Shoulder straps hold a wearer's trunk against the backpack of a walking exoskeleton. Each strap needs an adjustable link from its upper end to the pack's metal yoke. Design the link for the left shoulder.

- At the yoke: two 4 mm rivets, 16 mm apart in line, with 12 mm washers. The link lies on the back of the yoke, a 3 mm aluminium plate with square edges.
- At the strap: a ladder buckle for 25 mm webbing, with 4 mm bars. Its bar lies about 120 mm from the nearer rivet, measured along the link.
- Between them the link bends forward by 70° over the yoke's top edge, about 11 mm past the nearer rivet, and the buckle stands off to one side, 22° from square to that bend.
- Both hips driving at 87 N m, 0.5 m lower, pull each shoulder with about 175 N.
- The wearer's helper tightens it by hand.

80 a year.

Ready-made webbing, 25 mm wide and 1.5 mm thick, fits the buckle and needs no sewing here. A shaped strap could follow the change of direction, but straight webbing does so too if it lies aslant over the bend, by 22°. So the piece stays a plain length off the roll.

About 210 mm is enough. The first 38 mm lie flat on the yoke, with holes of 4.2 mm at 11 and 27 mm from the end. The rest goes over the yoke's top edge and round the buckle's bar, and leaves a 45 mm tail to pull.

At a rivet hole 20.8 mm of width remain, so 175 N gives 5.6 MPa, little for woven webbing. The hole's edge is the weaker point, which is why two rivets with wide washers share the pull. The ends are seared so that they don't fray.

The yoke's top edge can't stay square. Under load the webbing doesn't keep its bend of 15 mm inside radius, but bears on the plate's edge, and a square one would chafe it through. So the yoke's designer is asked to round that edge to a radius of 1.5 mm on both sides, half the plate's thickness, and the plate's outer corner likewise, as the webbing lies over its curve too. The link must not be used on a yoke without these roundings. The model below holds only the webbing, and shows it slack.

The model, in CadQuery:

```python
"""Top webbing left."""

import math
import cadquery as cq

WEB_T = 1.5
WEB_EDGES = (-12.5, 12.5)
BAR_R = 2
BIGHT = (("bend", -220, BAR_R), ("flat", 4.2), ("bend", 40, WEB_T))
TOP_SLANT = 22
TOP_WEBBING = (WEB_T, WEB_EDGES, 0, (("hole", 4.2, 11, 0), ("hole", 4.2, 27, 0), ("flat", 38), ("bend", 70, 15, TOP_SLANT), ("flat", 90), *BIGHT, ("flat", 45)))  # drawn slack; pulled taut, it bears on the yoke's edge, which is to be rounded to 1.5


def pos(x, y, z):
    return cq.Location((x, y, z))


def rot(axis, angle):
    return cq.Location((0, 0, 0), axis, angle)


Y = (0, 1, 0)
Z = (0, 0, 1)


def k_factor(radius, thick):
    return 0.38 if radius <= thick else 0.43 if radius <= 3 * thick else 0.5


def allowance(bend, thick):
    """The length that a bend takes, square to its line."""
    return math.radians(abs(bend[1])) * (bend[2] + k_factor(bend[2], thick) * thick)


def slant(step):
    return step[3] if step[0] == "bend" and len(step) > 3 else 0


def flat_length(length, before, after, low, high, thick):
    """A straight, its ends cut to the slants of the bends before and after it."""
    start, end = math.tan(math.radians(before)), math.tan(math.radians(after))
    corners = [(-low * start, low), (length - low * end, low), (length - high * end, high), (-high * start, high)]
    return cq.Workplane("XY").polyline(corners).close().extrude(thick).val()


def square_bend(angle, height, low, high, thick):
    return (
        cq.Workplane("YZ")
        .polyline([(low, 0), (high, 0), (high, thick), (low, thick)])
        .close()
        .revolve(abs(angle), (0, height), (-math.copysign(1, angle), height))
        .val()
    )


def slanted_bend(angle, height, drift, aslant, low, high, thick):
    """A straight strip winds round such a bend on a helix."""
    lean = math.cos(math.radians(aslant))
    low, high = low / lean, high / lean
    section = cq.Wire.makePolygon([(0, low, 0), (0, high, 0), (0, high, thick), (0, low, thick)], close=True)
    stations = [
        section.moved(pos(0, drift * k / 12, height) * rot(Y, -angle * k / 12) * pos(0, 0, -height))
        for k in range(13)
    ]
    return cq.Solid.makeLoft(stations).moved(rot(Z, aslant))


thick, (low, high), _, steps = TOP_WEBBING
lengths = [step for step in steps if step[0] != "hole"]
holes = [step for step in steps if step[0] == "hole"]

piece = cq.Workplane("XY")
place = cq.Location()
for before, step, following in zip([("end",), *lengths], lengths, [*lengths[1:], ("end",)]):
    if step[0] == "flat":
        part = flat_length(step[1], slant(before), slant(following), low, high, thick)
        onward = pos(step[1], 0, 0)
    else:
        angle, radius, aslant = step[1], step[2], slant(step)
        height = thick + radius if angle > 0 else -radius
        drift = -allowance(step, thick) * math.tan(math.radians(aslant))
        if aslant:
            part = slanted_bend(angle, height, drift, aslant, low, high, thick)
        else:
            part = square_bend(angle, height, low, high, thick)
        onward = rot(Z, aslant) * pos(0, drift, height) * rot(Y, -angle) * pos(0, 0, -height) * rot(Z, -aslant)
    piece = piece.union(cq.Workplane(obj=part.moved(place)))
    place = place * onward

for _, diameter, x, y in holes:
    piece = piece.cut(cq.Workplane("XY", origin=(x, y, 0)).circle(diameter / 2).extrude(thick))

result = piece
```
